- A valve's plastic rotor seal wears and is replaced by the user. This part goes round it and gives a screwdriver something to lift, so that the seal comes off its four locating pins.
- Rotor seal: 16.06 mm across, 3 mm thick. Datum: its front face.
- For the first 1.0 mm behind the datum the seal sits inside a fixed lip seal whose bore widens from 17.9 to 18.1 mm. Further back is a ring of 20 mm bore.
- For a seal change that ring is taken off. The blade then rests on a flat face 1.0 mm behind the datum, outside 23.6 mm diameter.
- A fixed ceramic disc lies behind: 3.0 mm from the datum within 7 mm diameter, 3.3 mm outside it. Wear may bring it 0.5 mm nearer.
- The seal fits one way only. The side at 300°, where a needle passes, must be recognisable.
- It turns 60° with the seal and may be wetted by leaking solvent, 4 to 80 °C.
- Make 3,000 a year.

A blade put straight under the plastic would mark it, so a steel hoop takes the prying. The hoop is 17.6 mm outside, which leaves at least 0.15 mm all round inside the lip seal. Its 16 mm bore grips the 16.06 mm rotor seal by interference, and a small lead-in at the rear lets the plastic enter without shaving.

The flange is at the rear end, 0.7 mm thick. Its front side is then 0.8 mm from the face on which the screwdriver rests, enough for a thin blade. At 19.4 mm across it overhangs the hoop by 0.9 mm and clears the 20 mm bore by 0.3 mm.

The rim is 2.5 mm long, so it ends 0.8 mm from the ceramic's outer part. After 0.5 mm of wear, 0.3 mm is left and only the plastic touches.

A round notch in the flange at 300° shows which way the seal goes on. The rim is turned from 316 stainless, for the solvents, and the notch is milled.

CAD program (CadQuery, mm):

```python
"""Rotor rim. A screwdriver under the flange levers the seal off its pins; the notch goes to the needle tube's side."""

from math import cos, radians, sin
import cadquery as cq

EDGE, LEAD_IN = 0.3, 0.8  # the bore's lead-in takes half of each: 0.15 deep, 0.4 long
ROTOR_D = 16
RIM_D = 17.6
RIM_L = 2.5
RIM_FLANGE_D, RIM_FLANGE_L, RIM_NOTCH_D, RIM_NOTCH_R = 19.4, 0.7, 2, 9.9
NEEDLE_ANGLE = 300


def polar(radius, angle):
    return radius * cos(radians(angle)), radius * sin(radians(angle))


def ring(outside, bore, length):
    return cq.Workplane("XY").circle(outside / 2).circle(bore / 2).extrude(-length)


lead_in = cq.Workplane(
    obj=cq.Solid.makeCone((ROTOR_D + EDGE) / 2, ROTOR_D / 2, LEAD_IN / 2, pnt=cq.Vector(0, 0, -RIM_L))
)
notch = cq.Workplane("XY").moveTo(*polar(RIM_NOTCH_R, NEEDLE_ANGLE)).circle(RIM_NOTCH_D / 2).extrude(-RIM_L)

rim = (
    ring(RIM_D, ROTOR_D, RIM_L)
    .union(ring(RIM_FLANGE_D, ROTOR_D, RIM_FLANGE_L).translate((0, 0, RIM_FLANGE_L - RIM_L)))
    .cut(lead_in)
    .cut(notch)
)

result = rim
```
